When a test dummy lands on its arm, the hand may be driven 100 mm sideways. The arm must then spring back, ready for the next fall. This part is the arm's core, from shoulder to hand.

Lengths run down from the shoulder pivot.

1. The pivot is a steel bush, 11.9 mm in diameter, which crosses the arm from the body outward. The arm turns on it by hand against a rubber washer 25 mm across.
2. The upper-arm shell is held by an M5 screw at 26 mm, the hand by another at 497 mm. Both enter from behind, square to the pivot.
3. The forearm shell is trapped between them. It meets the upper-arm shell on a 5 mm rubber ring at the elbow, 242 mm down. Both shells are of stiff nylon and close round the bar at the elbow, with 0.3 mm of play on each side. The forearm shell does so again over its last 59 mm at the wrist, where it leaves 16.6 mm sideways by 25.6 mm front to back.
4. The bar should end near 515 mm, inside the palm.

Two per dummy, 24 a year, at room temperature.

Springing back is a question of strain. For a bar 16 mm thick and 515 long, moving the end by 100 mm strains the surface by 3 × 100 × 8 / 515² = 0.9 %. At the pivot hole only 13 of the 25 mm width remain, which makes it about 1.7 %. Steel of that size would stay bent, since 0.9 % would need about 1,900 MPa. Acetal should recover from a short knock; that is still to be tested.

These strains are for a bar that is free to bend along its whole length. In shells of stiff nylon it is not: they keep it nearly straight, and the arm can fold only at the elbow, 273 mm above the bar's end. The shells' outer edges there lie 26 mm from the bar's middle. Even with the 5 mm ring squeezed flat, the hand moves only about 273 × 5 / 26 = 53 mm outward, and less inward, so with them the 100 mm is missed by about half. No change to the bar cures that.

The shells' designer is therefore asked to end the nylon upper-arm shell 38 mm below the pivot, just past its screw. From there to the hand, at 481 mm, one sleeve of soft foam, 443 mm long and of the same outer shape, replaces the rest of that shell, the rubber ring and the forearm shell. It slides on from below, and the hand keeps it there. Where it is thickest, 76 mm sideways by 88 mm, foam of 0.5 MPa has a bending stiffness of 0.5 × π × 76³ × 88 / 64 = 0.95 million N mm². The bar has 2,800 × 25 × 16³ / 12 = 24 million, so the foam adds only about 4 %, and the bar can bend along its length as reckoned above. The bar needs no change to take the sleeve.

It is sawn from acetal flat bar, 16 × 25 mm, then drilled and tapped. It is thinner in the direction of the blow, so the arm yields sideways and is stiffer front to back. The width matches the rubber washer.

The pivot hole is 12 mm, a running fit on the bush, with 9 mm of material above it. The two M5 threads go through the full 25 mm, and the screws fill 14 mm of them, which makes up for the soft material.

CAD program (CadQuery, mm):

```python
"""Arm bar. Of acetal, so that the hand can be driven 100 mm aside and spring back."""

import cadquery as cq

ARM_BAR = (16, 25)
SHOULDER_BORE = 12

ARM_ENDS = (-515, 15)
ARM_SCREWS = (-26, -497)

half, deep = ARM_BAR[0] / 2, ARM_BAR[1] / 2

result = (
    cq.Workplane("XY", origin=(0, 0, ARM_ENDS[0]))
    .rect(2 * half, 2 * deep)
    .extrude(ARM_ENDS[1] - ARM_ENDS[0])
    .cut(cq.Workplane("YZ").circle(SHOULDER_BORE / 2).extrude(half, both=True))
    .cut(
        cq.Workplane("XZ")
        .pushPoints([(0, z) for z in ARM_SCREWS])
        .circle(5 / 2)
        .extrude(deep, both=True)
    )
)
```
